House piston and jaws of a 7 bar pneumatic gripper, 1,000 a year. From the base's centre, x along the jaws, z up: robot screws M5 on a 38 mm square, pins 4 mm at x ±21.5; a 33.9 mm plug at z 4.1 to 8.7 on a 34x1.5 circlip; a 32 mm piston stopping at z 27.5; a 10 mm rod with a 10x14x3 U-cup; M5 hose fittings on +x at (y, z) -10, 26 and 10, 10; switches in T-slots 6.5/5.1 mm wide, 4.6 deep, at x ±10.5 behind. Over z 38 two jaws, 23.92 by 22.42 mm together, press up to 920 N and slide past 4 mm guide pins at x ±8.5, wiped by 1.8 mm seals at x ±22.5, under a cover at z 60.5 with M5 screws on a 36 mm square; 10.6 mm screens with 2 mm felt filter air on both y sides, and a groove under the cover, 7 mm wide, 1.5 mm deep and reaching y ±21.8, joins them to the jaw channel.

Cylinder and jaw guide have to stay in line, so both are cut in one piece of 6061-T6: milled from square bar, bored on the lathe and hard anodised, because the jaws slide directly on it.

The jaw channel is 24 mm wide and 22.5 mm high. A 32 mm piston cannot pass it, so the bore opens at the base. The 50 mm square section leaves 13 mm walls beside the channel, thick enough for the cover's threads.

The bore is 0.4 mm wider all round until it is past the lower port, so the piston's seal goes in without being cut on the port's edge. The rod passes through a clear 10.32 mm hole, since guide pins take the side load.

Outside the jaw seals the channel's walls and floor are cut back by 0.3 mm. The jaws then bear only where grease stays clean. T-slots behind a 1 mm lip hold each screen and its felt.

The part in CadQuery (millimetres):

```python
"""Body."""

from math import radians, tan
import cadquery as cq

EDGE = 0.3  # broken edges and hole mouths
BURR = 0.2  # rims of the filter windows
LEAD = 0.5  # lead-in of the plug's seat and of the jaw seals' grooves
SEAL_LEAD = 30  # degrees, where a seal enters
POINT = 140  # degrees, drill point
M5 = 5
M5_CORE = 4.2
THREAD_DEPTH = 10
RUN_OUT = 2.5  # drilled beyond a thread
BODY_W, BODY_H = 50, 60.5
CHANNEL_W, CHANNEL_H = 24, 22.5
FLOOR_Z = BODY_H - CHANNEL_H
BORE_D, ROOF_Z = 32, 27.5
BORE_LEAD = 0.4  # the bore is so much wider past the lower port, so that the piston's seal goes in uncut
SEAT_D, SEAT_Z = 34, 8.8  # seat of the bore plug
RING_GROOVE_D, RING_GROOVE_W, RING_Z = 35.7, 1.6, 2.6  # DIN 472 for a 34 bore
ROD_HOLE_D = 10.32  # reamed 13/32 inch; the rod passes clear, since the dowels take the side load
CUP_D = 14
CUP_GROOVE_W = 3.5
CUP_LIP_D, CUP_LIP_H, CUP_LEAD = 13, 1.5, 0.7  # the lip that keeps the U-cup, with a funnel wider than its heel
CUP_Z = ROOF_Z + CUP_LIP_H
MOUNT_PITCH = 38  # four M5 for the robot's adapter plate
LOCATOR_D, LOCATOR_PITCH, LOCATOR_DEPTH = 4, 43, 6  # H7 for ISO 8734 dowels
PORT_Y, CLOSE_PORT_Z, OPEN_PORT_Z = 10, 26, 10
PORTS = [(-PORT_Y, CLOSE_PORT_Z), (PORT_Y, OPEN_PORT_Z)]
PORT_THREAD = 6  # M5 x 0.8 port, ISO 16030
PASSAGE_D, PASSAGE_DEPTH = 2, 16
BORE_Z = OPEN_PORT_Z + PASSAGE_D / 2
SWITCH_PITCH = 21  # two slots in the back, for the user's "open" and "closed" switches
SWITCH_W, SWITCH_T, SWITCH_NECK, SWITCH_DEPTH = 6.5, 3.2, 5.1, 4.6  # the usual T-slot for drop-in cylinder switches
SCREW_PITCH = 36
SCREW_THREAD = 10.5
DOWEL_D = 4
DOWEL_PITCH = 17
DOWEL_PRESS, DOWEL_DEPTH = DOWEL_D - 0.02, 4.5  # the body's holes, drilled to a flat floor
DOWELS = [(side * DOWEL_PITCH / 2, 0) for side in (1, -1)]
WINDOW_W, WINDOW_L, WINDOW_LIP = 8, 21, 1
WINDOW_Z = BODY_H - WINDOW_L + WINDOW_W / 2  # centre of the round end
WINDOW_DEPTH = 6
POCKET_W, POCKET_T = 11, 2.2  # T-slot for screen and pad
WIPER_X = 22.5
WIPER_GROOVE_W, WIPER_GROOVE_DEPTH, WIPER_R = 2, 2.5, 4  # 63 % full
MOUTH_PLAY, MOUTH_R = 0.3, 0.8  # outside the seals body and cover stand clear, so that the jaws bear on greased faces only
LEAD_RUN = 1 / tan(radians(SEAL_LEAD))


def tip(d):
    """Height of a drill's point."""
    return d / 2 / tan(radians(POINT / 2))


def turned(profile):
    """A solid of revolution about z through (radius, z) corners."""
    return cq.Workplane("XZ").polyline(profile).close().revolve(360, (0, 0, 0), (0, 1, 0))


def blind_hole(d, depth):
    """A hole down from z = 0, with its mouth and the drill's point."""
    r = d / 2
    return turned([(0, 0), (r + EDGE, 0), (r, -EDGE), (r, -depth), (0, -depth - tip(d))])


def tapped_hole(depth):
    """An M5 thread down from z = 0, with its mouth and the core hole beyond it."""
    r, core, end = M5 / 2, M5_CORE / 2, -depth - RUN_OUT
    return turned([(0, 0), (r + EDGE, 0), (r, -EDGE), (r, -depth), (core, -depth), (core, end), (0, end - tip(M5_CORE))])


def u_shape(width, height, depth):
    """A round end about the window's centre, running up to a square end at height, at a depth below the front."""
    r = width / 2
    return (
        cq.Workplane("XZ", origin=(0, depth - BODY_W / 2, WINDOW_Z))
        .moveTo(-r, 0)
        .threePointArc((0, -r), (r, 0))
        .lineTo(r, height)
        .lineTo(-r, height)
        .close()
    )


def at_each(places, tool):
    """Copies of a tool at the points of a workplane."""
    return places.eachpoint(lambda loc: tool.val().moved(loc), True)


# Cylinder, with the grooves for retaining ring and rod seal and a lead-in for the plug's seal
CYLINDER = [
    (SEAT_D / 2 + LEAD, 0), (SEAT_D / 2, LEAD * LEAD_RUN), (SEAT_D / 2, RING_Z),
    (RING_GROOVE_D / 2, RING_Z), (RING_GROOVE_D / 2, RING_Z + RING_GROOVE_W),
    (SEAT_D / 2 + EDGE, RING_Z + RING_GROOVE_W), (SEAT_D / 2, RING_Z + RING_GROOVE_W + EDGE * LEAD_RUN), (SEAT_D / 2, SEAT_Z),
    (BORE_D / 2 + BORE_LEAD, SEAT_Z), (BORE_D / 2 + BORE_LEAD, BORE_Z), (BORE_D / 2, BORE_Z + BORE_LEAD * LEAD_RUN), (BORE_D / 2, ROOF_Z),
    (CUP_LIP_D / 2 + CUP_LEAD, ROOF_Z), (CUP_LIP_D / 2, ROOF_Z + CUP_LEAD * LEAD_RUN), (CUP_LIP_D / 2, CUP_Z),
    (CUP_D / 2, CUP_Z), (CUP_D / 2, CUP_Z + CUP_GROOVE_W),
    (ROD_HOLE_D / 2 + EDGE, CUP_Z + CUP_GROOVE_W), (ROD_HOLE_D / 2, CUP_Z + CUP_GROOVE_W + EDGE), (ROD_HOLE_D / 2, FLOOR_Z),
]
WIPER_W = CHANNEL_W + 2 * WIPER_GROOVE_DEPTH

cylinder = turned([(0, 0), *CYLINDER, (0, FLOOR_Z)])
window = (
    u_shape(WINDOW_W, WINDOW_L, 0).extrude(-WINDOW_DEPTH)
    .union(u_shape(WINDOW_W, WINDOW_L, BURR).extrude(BURR, taper=-45))
    .union(u_shape(POCKET_W, WINDOW_L, WINDOW_LIP).extrude(-POCKET_T))
)
cover_thread, mount_thread, port = tapped_hole(SCREW_THREAD), tapped_hole(THREAD_DEPTH), tapped_hole(PORT_THREAD)
locator, passage = blind_hole(LOCATOR_D, LOCATOR_DEPTH), blind_hole(PASSAGE_D, PASSAGE_DEPTH)

body = (
    cq.Workplane("XY")
    .rect(BODY_W, BODY_W)
    .extrude(BODY_H)
    .edges("|Z")
    .chamfer(EDGE)
    .faces("<Z or >Z")
    .edges()
    .chamfer(EDGE)
)

# Jaw channel, with a lead-in along each wall
half = CHANNEL_W / 2
channel = (
    cq.Workplane("YZ")
    .polyline([
        (-half, FLOOR_Z), (half, FLOOR_Z), (half, BODY_H - EDGE), (half + EDGE, BODY_H),
        (-half - EDGE, BODY_H), (-half, BODY_H - EDGE),
    ])
    .close()
    .extrude(BODY_W / 2, both=True)
)
body = body.cut(channel)

# Grooves for the jaw seals, each with a funnel at the top and the channel's wider mouth outside it
for side in (-1, 1):
    groove = (
        cq.Workplane("XY", origin=(side * WIPER_X, 0, BODY_H))
        .box(WIPER_GROOVE_W, WIPER_W, 2 * (CHANNEL_H + WIPER_GROOVE_DEPTH))
        .edges("|X")
        .fillet(WIPER_R)
    )
    mouth = (
        cq.Workplane("XY", origin=(side * (WIPER_X + BODY_W / 2) / 2, 0, BODY_H))
        .box(BODY_W / 2 - WIPER_X, CHANNEL_W + 2 * MOUTH_PLAY, 2 * (CHANNEL_H + MOUTH_PLAY))
        .edges("|X")
        .fillet(MOUTH_R)
    )
    funnel = (
        cq.Workplane("XY", origin=(side * WIPER_X, 0, BODY_H - LEAD))
        .placeSketch(cq.Sketch().rect(WIPER_GROOVE_W, WIPER_W).vertices().fillet(EDGE))
        .extrude(LEAD, taper=-45)
    )
    body = body.cut(groove).cut(mouth).cut(funnel)

# Filter windows and their T-slots
body = body.cut(window).cut(window.rotate((0, 0, 0), (0, 0, 1), 180))

# Switch slots down the back
for side in (-1, 1):
    slot = cq.Workplane("XY", origin=(side * SWITCH_PITCH / 2, BODY_W / 2 - SWITCH_DEPTH, 0))
    body = body.cut(slot.box(SWITCH_W, SWITCH_T, BODY_H, centered=(True, False, False)))
    body = body.cut(slot.box(SWITCH_NECK, SWITCH_DEPTH, BODY_H, centered=(True, False, False)))

body = body.cut(cylinder)

# Threads for the cover
top = cq.Workplane("XY", origin=(0, 0, BODY_H))
body = body.cut(at_each(top.rarray(SCREW_PITCH, SCREW_PITCH, 2, 2), cover_thread))

# Dowel holes in the channel's floor
body = (
    body.copyWorkplane(cq.Workplane("XY", origin=(0, 0, FLOOR_Z)))
    .pushPoints(DOWELS)
    .cskHole(DOWEL_PRESS, DOWEL_PRESS + 2 * EDGE, 90, DOWEL_DEPTH)
)

# Mounting face
base = cq.Workplane(cq.Plane((0, 0, 0), (1, 0, 0), (0, 0, -1)))
body = body.cut(at_each(base.rarray(MOUNT_PITCH, MOUNT_PITCH, 2, 2), mount_thread))
body = body.cut(at_each(base.pushPoints([(-LOCATOR_PITCH / 2, 0), (LOCATOR_PITCH / 2, 0)]), locator))

# Air ports, one on each side of the piston
ports = cq.Workplane("YZ", origin=(BODY_W / 2, 0, 0)).pushPoints(PORTS)
body = body.cut(at_each(ports, port)).cut(at_each(ports, passage))

result = body
```
